- The visible upper body of a waitress-shaped robot. A steel frame inside carries the trays and head.
- Datum: robot axis, y rearward, z from the floor.
- Stands on the skirt at z = 880, outline 180 x 140; three M6 on a 43 radius about (0, 17), round a passage for cables and a 40 mm square mast at (0, 15), whose round cap of 68 diameter must go through it.
- Arm shells meet it at x = ±133. A 40 mm square beam, 388 long, its corners rounded to 5, enters sideways at y = 20, z = 1,110 and must stay clear.
- A collar of 100 outside diameter sits in its top at (0, 18), z 1,178 to 1,222. The head begins at 1,226.
- On the back: a touch screen with a 168 x 102 body at z = 1,078 and M4 screws 186 x 80 apart; a 22 mm stop button at z = 975, with 16 mm buttons 50 to either side.
- Wiped daily, 5 to 35 °C.
- 300 a year.

The torso has to look right and hold a screen and three buttons, while the frame takes the heavy loads. It is a large closed curve needed 300 times a year, too few to pay for an injection tool of this size. Rigid PVC takes paint, and the arms can be solvent-welded to it. It can't be rotomoulded, because it breaks down in the long heating, so the torso is vacuum-formed in two halves, front and back, from 8 mm sheet that thins to about 4 in the draw. They part at the widest line, y = 20, and are solvent-welded with a strip inside the seam, which is filled and sanded before painting.

The wall is 4 mm. The shape swells from the waist to about 200 mm deep at the chest. It has a flat at each shoulder for the arms, and one at the back, y = 100, so that screen and buttons seat squarely.

Openings are cut after the halves are joined. The shoulder holes are 64 mm, which clears the beam's corners by about 6 mm. The screen opening, 170 x 104, also lets a hand reach the frame inside. The collar's hole is 100.4 mm, leaving a thin gap for adhesive. Four 5 mm holes take threaded inserts for the screen.

CAD program (build123d, mm):

```python
"""Torso."""

import functools
import math
from build123d import *

WALL = 4  # skirt and torso
WAIST_Z = 880
TORSO = [
    (870, -89, 89, -47, 20, 91, 2.6, 2.6, 0),
    (880, -90, 90, -48, 20, 92, 2.6, 2.6, 0),
    (920, -98, 98, -53, 20, 98, 3.2, 3.0, 0.12),
    (960, -112, 112, -63, 20, 106, 4.4, 3.6, 0.24),
    (1000, -128, 128, -80, 20, 110, 5.6, 4.0, 0.32),
    (1040, -140, 140, -96, 20, 112, 6.0, 4.0, 0.35),
    (1068, -144, 144, -101, 20, 112, 6.0, 4.0, 0.35),
    (1100, -146, 146, -89, 20, 112, 5.6, 4.0, 0.32),
    (1145, -151, 151, -63, 20, 108, 3.8, 3.4, 0.24),
    (1175, -154, 154, -44, 20, 95, 2.5, 2.4, 0.12),
    (1192, -139, 139, -32, 20, 85, 2.0, 2.0, 0.04),
    (1201, -93, 93, -22, 22, 77, 2.0, 2.0, 0),
    (1210, -52, 52, -6, 25, 62, 2.0, 2.0, 0),
    (1213, -22, 22, 11, 27, 43, 2.0, 2.0, 0),
]
SHOULDER_X = 133  # flat where each arm meets the torso
BACK_Y = 100  # flat for the screen and the buttons
NECK_Y = 18
CHIN_Z = 1226
COLLAR_D = 100
COLLAR_HEIGHT = 44
NECK_HOLE = COLLAR_D + 0.4
WAIST_Y, WAIST_BORE, WAIST_SCREW_R, WAIST_SCREW_ANGLES = 17, 73, 43, (90, 210, 330)
SHOULDER_BORE = 64
SCREEN_Z, SCREEN_OPENING, SCREEN_SCREWS = 1078, (170, 104), (186, 80)
STOP_AT, STOP_D, START_AT, START_D = (0, 975), 22.3, (50, 975), 16  # 22.3 is the panel hole of IEC 60947-5-1
RELEASE_AT = (-50, 975)
BEAM_Y = 20
BEAM_Z = 1110
CLEAR = {3: 3.4, 4: 4.5, 5: 5.5, 6: 6.6, 8: 9}  # clearance holes of ISO 273


def between(rows, step):
    """Rows at even steps, on curves that pass through the given ones and never overshoot them."""
    spans = [math.hypot(b[0] - a[0], max(abs(v - u) for u, v in zip(a[1:6], b[1:6]))) for a, b in zip(rows, rows[1:])]
    rates = [[(v - u) / h for u, v in zip(a, b)] for a, b, h in zip(rows, rows[1:], spans)]
    slopes = [rates[0], *([2 * p * q / (p + q) if p * q > 0 else 0 for p, q in zip(a, b)] for a, b in zip(rates, rates[1:])), rates[-1]]
    count, out = round(sum(spans) / step), []
    for i in range(count + 1):
        s, k = i * sum(spans) / count, 0
        while k < len(spans) - 1 and s > spans[k]:
            s, k = s - spans[k], k + 1
        t, h = s / spans[k], spans[k]
        out.append([(1 + 2 * t) * (1 - t) ** 2 * a + t * (1 - t) ** 2 * h * p + t * t * (3 - 2 * t) * b + t * t * (t - 1) * h * q for a, b, p, q in zip(rows[k], rows[k + 1], slopes[k], slopes[k + 1])])
    return out


def ring(row, count):
    """Points round one section, starting at the back."""
    z, left, right, front, mid, back, full_front, full_back, taper = row
    points = []
    for k in range(count):
        u, v = -math.sin(k * math.tau / count), math.cos(k * math.tau / count)
        full = full_back if v > 0 else full_front
        r = (abs(u) ** full + abs(v) ** full) ** (-1 / full)
        half = (right - left) / 2 * (1 - taper * max(-v * r, 0) ** 2)
        points.append(Vector((left + right) / 2 + half * u * r, mid + v * r * (back - mid if v > 0 else mid - front), z))
    return points


def lofted(rings, wall):
    """The smooth solid through the rings; with a wall, the room inside it."""
    if wall:
        last = len(rings) - 1
        ways = {i: s * (rings[i][1] - rings[i][0]).cross(rings[i][2] - rings[i][1]).normalized() for i, s in ((0, 1), (last, -1))}
        ends = [(i, way, rings[i][0].dot(way)) for i, way in ways.items()]
        rings = [[p - wall * (r[(j + 1) % len(r)] - r[j - 1]).cross(rings[min(i + 1, last)][j] - rings[max(i - 1, 0)][j]).normalized() for j, p in enumerate(r)] for i, r in enumerate(rings)]
        for i, way, level in ends:  # the end rings stay flat, one wall further in
            rings[i] = [p + way * (level + wall - p.dot(way)) for p in rings[i]]
    return Solid.make_loft([Wire([Edge.make_spline(r, periodic=True, parameters=list(range(len(r) + 1)))]) for r in rings])


@functools.cache
def torso_body(wall=0):
    with BuildPart() as body:
        add(lofted([ring(row, 56) for row in between(TORSO, 12)], wall))
        split(bisect_by=Plane.XY.offset(WAIST_Z + wall))
        split(bisect_by=Plane.YZ.offset(SHOULDER_X - wall), keep=Keep.BOTTOM)
        split(bisect_by=Plane.YZ.offset(wall - SHOULDER_X))
        split(bisect_by=Plane.XZ.offset(wall - BACK_Y))
    return body.part


def grid(width, height, x=0, y=0):
    return [(x + i * width / 2, y + j * height / 2) for j in (-1, 1) for i in (-1, 1)]


WAIST_SCREWS = [(WAIST_SCREW_R * math.cos(math.radians(a)), WAIST_Y + WAIST_SCREW_R * math.sin(math.radians(a)), a + 90) for a in WAIST_SCREW_ANGLES]
BACK = Plane((0, BACK_Y, 0), x_dir=(-1, 0, 0), z_dir=(0, 1, 0))  # the torso's flat, seen from behind
INSERT_D = 5


def bore(places, diameter, depth):
    """Cuts a hole through a wall at each place, depth to both sides."""
    with Locations(*places):
        Cylinder(diameter / 2, 2 * depth, mode=Mode.SUBTRACT)


with BuildPart() as torso:
    add(torso_body())
    add(torso_body(WALL), mode=Mode.SUBTRACT)
    with BuildSketch(BACK.offset(1)):
        with Locations((0, SCREEN_Z)):
            RectangleRounded(*SCREEN_OPENING, 5)
    extrude(amount=-2 * WALL, mode=Mode.SUBTRACT)
    bore([BACK * Pos(at) for at in grid(*SCREEN_SCREWS, y=SCREEN_Z)], INSERT_D, WALL + 1)
    bore([BACK * Pos(STOP_AT)], STOP_D, WALL + 1)
    bore([BACK * Pos(START_AT), BACK * Pos(RELEASE_AT)], START_D, WALL + 1)
    bore([(0, WAIST_Y, WAIST_Z)], WAIST_BORE, WALL + 1)
    bore([(x, y, WAIST_Z) for x, y, _ in WAIST_SCREWS], CLEAR[6], WALL + 1)
    bore([(0, NECK_Y, CHIN_Z)], NECK_HOLE, COLLAR_HEIGHT + 10)
    bore([Plane.YZ.offset(s * SHOULDER_X) * Pos(BEAM_Y, BEAM_Z) for s in (1, -1)], SHOULDER_BORE, WALL + 1)

result = torso.part
```
